Design the insulator that hangs in the oil under a transformer's earthed cover and keeps a live block away from it.

- Datum: the cover's underside, on the axis of its 119 mm hole; depths are downward.
- Above: the cover, through a soft ring 2 mm thick, 160 mm outside and 120 mm bore.
- Below: the live block's flat face at 74 mm, through another 2 mm ring of 159 and 106 mm.
- The block's boss rises through the part to 38 mm. It is 98 mm across with flats 74 mm apart, the corners between them rounded to 10 mm, drafted 3 degrees. At its root are a 105 mm collar, 1.5 mm high, and a 2.5 mm fillet.
- The block may turn only a few degrees in the part.
- A porcelain tube, 115 mm outside, comes down through the hole to between 26 and 32 mm.
- Oil must reach the boss from outside, and air must get out.
- Clamping load: 23 kN.
- Yearly need: 2,000.

A cup answers this: its rim bears on the cover, its floor surrounds the boss, and the tube from above hangs inside. It is porcelain, pressed because of the keyed hole and the notches, then glazed, fired and ground on both ends.

The two soft rings leave 70 mm of height. The 158 mm body has a 124 mm bore and a 26 mm floor, so the tube stays at least 14 mm off the floor.

Firing scatters sizes by about 3%. The keyhole is therefore 102 mm with flats 77 mm apart, and 3% small it still passes the boss. Its edges are chamfered by 3 mm, so the flats do not bear on a sharp edge.

A recess of 114 mm, 2 mm deep, keeps the floor 2.5 mm off the collar. Four notches underneath let oil in and two in the rim let air out. The rim carries 23 kN on about 6,300 mm², or 3.6 MPa, in compression.

The part in build123d (millimetres):

```python
"""Bottom porcelain. Z = 0 is its foot, 72 mm below the cover's underside; Z points up."""

from math import radians, tan
from build123d import *

KEY_H = 36
KEY_R = 10
KEY_DRAFT = 3
BODY_D, CUP_H = 158, 70
NOTCH_W, NOTCH_H = 10, 7  # oil ways
CUP_BORE, CUP_FLOOR, CUP_DRAFT = 124, 26, 1
KEYHOLE_D, KEYHOLE_FLATS, KEYHOLE_EDGE = 102, 77, 3  # drafted like the boss; still takes it when fired 3% small
RECESS_D, RECESS_H = 114, 2  # keeps the floor off the block's collar and root fillet
ROOT_R = 5
CUP_EDGE = 1


def rise(run, angle):
    return run * tan(radians(angle))


def corners(sketch, *points):
    return [sketch.vertices().sort_by_distance(point)[0] for point in points]


def key_shape(diameter, flats):
    """A circle with two flats."""
    with BuildSketch() as key:
        Circle(diameter / 2)
        Rectangle(2 * diameter, flats, mode=Mode.INTERSECT)
        fillet(key.edges().filter_by(GeomType.LINE).vertices(), KEY_R)
    return key.sketch


with BuildPart() as cup:
    with BuildSketch(Plane.XZ) as section:
        recess = [(0, RECESS_H), (RECESS_D / 2 - RECESS_H, RECESS_H), (RECESS_D / 2, 0)]
        wall = [(BODY_D / 2, 0), (BODY_D / 2, CUP_H), (CUP_BORE / 2, CUP_H)]
        root = (CUP_BORE / 2 - rise(CUP_H - CUP_FLOOR, CUP_DRAFT), CUP_FLOOR)
        Polygon(*recess, *wall, root, (0, CUP_FLOOR), align=None)
        fillet(corners(section, root), ROOT_R)
        chamfer(corners(section, *wall), CUP_EDGE)
    revolve(axis=Axis.Z)
    with BuildSketch():
        add(key_shape(KEYHOLE_D, KEYHOLE_FLATS))
    extrude(amount=KEY_H, taper=KEY_DRAFT, mode=Mode.SUBTRACT)
    floor = cup.faces().filter_by(Axis.Z).sort_by(Axis.Z)[1:3]
    chamfer([edge for face in floor for edge in face.inner_wires().edges()], KEYHOLE_EDGE)
    # four notches let the oil in; two in the rim let the air out
    for plane, z in ((Plane.XZ, 0), (Plane.YZ, 0), (Plane.XZ, CUP_H)):
        with BuildSketch(plane):
            with Locations((0, z)):
                SlotOverall(2 * NOTCH_H, NOTCH_W, rotation=90)
        extrude(amount=BODY_D, both=True, mode=Mode.SUBTRACT)

result = cup.part
```
